Two air cylinders close a gripper's jaw, and this member carries them. Use its middle and lower edge as datum, x along it.

Each cylinder pushes back with 1,180 N at x = ±240, 45 mm up, and is held by four M8 on a 46.5 mm square. The frame behind takes the load on M10 bolts at x = ±400 and ±620, 23 mm up. End rails meet it at x = ±680, with two M8 each at 20 and 60 mm. On top, 79 mm up, sit two guide bridges, 60 mm wide, at x = ±560, with M8 at ±18 from their middles; they must lie in one plane and square to it. A deck, 80 mm up, needs M6 at ±110, and a valve an M16 thread at x = 0, 45 up. It all hangs on a robot, so weight counts. 200 a year.

The beam is a flat bar, 1,380 x 80 x 20 mm, bent across its thin side by the cylinders. Between cylinder and nearest bolt lie 160 mm, so the moment is 1,180 × 0.16 = 189 N m. At the cylinder's countersunk holes, counting only the 44 mm of height that their mouths leave, that gives about 64 MPa. Aluminium 6061-T6 yields at around 240, and the bar weighs 6 kg where steel would weigh 17.

The cylinders' screws are countersunk, so their heads lie flush with the outer face.

Sawn bar is not flat enough for guides. Two seats, 61 mm wide and 1 mm deep, are therefore milled into the top edge; they set the bridges level, and 1 mm of side play lets the guides be squared up before the screws are tightened. All else is drilled and tapped, and the sawn ends are chamfered. Bare aluminium needs no paint here.

The model, in build123d:

```python
"""Front beam."""

from typing import NamedTuple
from build123d import *

EDGE_BREAK = 0.4
PITCH = {3: 0.5, 4: 0.7, 5: 0.8, 6: 1, 8: 1.25, 10: 1.5, 12: 1.75, 16: 2, 20: 2.5}
TAP_DRILL = {3: 2.5, 4: 3.3, 5: 4.2, 6: 5, 8: 6.8, 10: 8.5, 12: 10.2, 16: 14, 20: 17.5}
REAM_DRILL = {10: 9.9, 20: 19.5, 25: 24.5}
CLEARANCE = {3: 3.4, 4: 4.5, 5: 5.5, 6: 6.6, 8: 9, 10: 11, 12: 13.5, 16: 17.5, 20: 22}
ON_FLOOR = (Align.CENTER, Align.CENTER, Align.MIN)


def frame(origin, z, x=None):
    return Plane(origin, x_dir=x, z_dir=z).location


def grid_of(xs, ys, z=0):
    return [Pos(x, y, z) for x in xs for y in ys]


def both(size):
    return -size, size


class Cut(NamedTuple):
    """A machined round feature. Its place lies at the mouth, with Z out of the metal."""

    kind: str
    at: Location
    d: float
    depth: float
    through: bool = True
    sink: float = 0
    pitch: float = 0


def cleared(places, thread, depth, sunk=False):
    return [Cut("drill", at, CLEARANCE[thread], depth, True, round(2.24 * thread, 2) * sunk) for at in places]


def tapped(places, thread, depth, through=False, pitch=0):
    return [Cut("tap", at, thread, depth, through, 0, pitch or PITCH[thread]) for at in places]


def cut_solid(cut):
    r, depth = cut.d / 2, cut.depth
    mouth = max(cut.sink / 2, r)
    points = [(0, 0), (mouth, 0), *([(r, r - mouth)] if cut.sink else []), (r, -depth)]
    if cut.kind in ("tap", "ream") and not cut.through:
        step = depth if cut.kind == "tap" else drill_depth(cut) - 0.02
        points[-1], r = (r, -step), (TAP_DRILL if cut.kind == "tap" else REAM_DRILL)[cut.d] / 2
        points += [(r, -step), (r, -drill_depth(cut))]
        depth = drill_depth(cut) + 0.6 * r
    elif cut.kind == "drill" and not cut.through:
        points[-1], depth = (r, -drill_depth(cut)), drill_depth(cut) + 0.6 * r
    section = Face(Wire.make_polygon([(x, 0, z) for x, z in points + [(0, -depth)]]))
    return Solid.revolve(section, 360, Axis.Z).moved(cut.at)


def drill_depth(cut):
    """A blind hole is drilled deeper than it is tapped or reamed."""
    return cut.depth + (2 * cut.pitch if cut.kind == "tap" else 2 if cut.through else 0.6)


def machine(cuts):
    """Takes the holes and seats out of the piece that is being built."""
    add([cut_solid(cut) for cut in cuts], mode=Mode.SUBTRACT)


def sawn_bar(length, width, height):
    """Along X, with both ends chamfered all round."""
    with BuildPart() as bar:
        Box(length, width, height, align=ON_FLOOR)
        chamfer(bar.faces().filter_by(Plane.YZ).edges(), EDGE_BREAK)
    return bar.part


TUBE_Z = -180
LUG_XS = (-620, -400, 400, 620)
LUG_BOLT = -92
BEAM_SIZE = (1380, 20, 80)
BEAM_Z = -295
END_RAIL_X = 680
BRIDGE_X = 560
CLAMP_X = 240
CLAMP_Z = -250
BRIDGE_SEAT = (61, 1)
CLAMP_SCREWS = grid_of(both(23.25), both(23.25))  # ISO 21287, bore 50


def beam_face(x, z):
    """A place on a side beam's outer face, by the gripper's x and z."""
    return frame((x, -BEAM_SIZE[1] / 2, z - BEAM_Z), (0, -1, 0), (1, 0, 0))


END_RAIL_SCREWS = [beam_face(x, BEAM_Z + z) for x in both(END_RAIL_X) for z in (20, 60)]
BEAM_CUTS = [*tapped([beam_face(x, TUBE_Z + LUG_BOLT) for x in LUG_XS], 10, BEAM_SIZE[1], True), *cleared(END_RAIL_SCREWS, 8, BEAM_SIZE[1]),
             *tapped(grid_of([x + dx for x in both(BRIDGE_X) for dx in both(18)], [0], BEAM_SIZE[2] - BRIDGE_SEAT[1]), 8, 17),
             *tapped(grid_of(both(110), [0], BEAM_SIZE[2]), 6, 14)]
FRONT_BEAM_CUTS = BEAM_CUTS + cleared([beam_face(x, CLAMP_Z) * at for x in both(CLAMP_X) for at in CLAMP_SCREWS], 8, BEAM_SIZE[1], True)
BLEED_VALVE = beam_face(0, CLAMP_Z)
FRONT_BEAM_CUTS += tapped([BLEED_VALVE], 16, BEAM_SIZE[1], True)
cuts = FRONT_BEAM_CUTS

with BuildPart() as beam:
    add(sawn_bar(*BEAM_SIZE))
    with Locations(grid_of(both(BRIDGE_X), [0], BEAM_SIZE[2])):
        Box(BRIDGE_SEAT[0], BEAM_SIZE[1], 2 * BRIDGE_SEAT[1], mode=Mode.SUBTRACT)
    machine(cuts)

result = beam.part
```
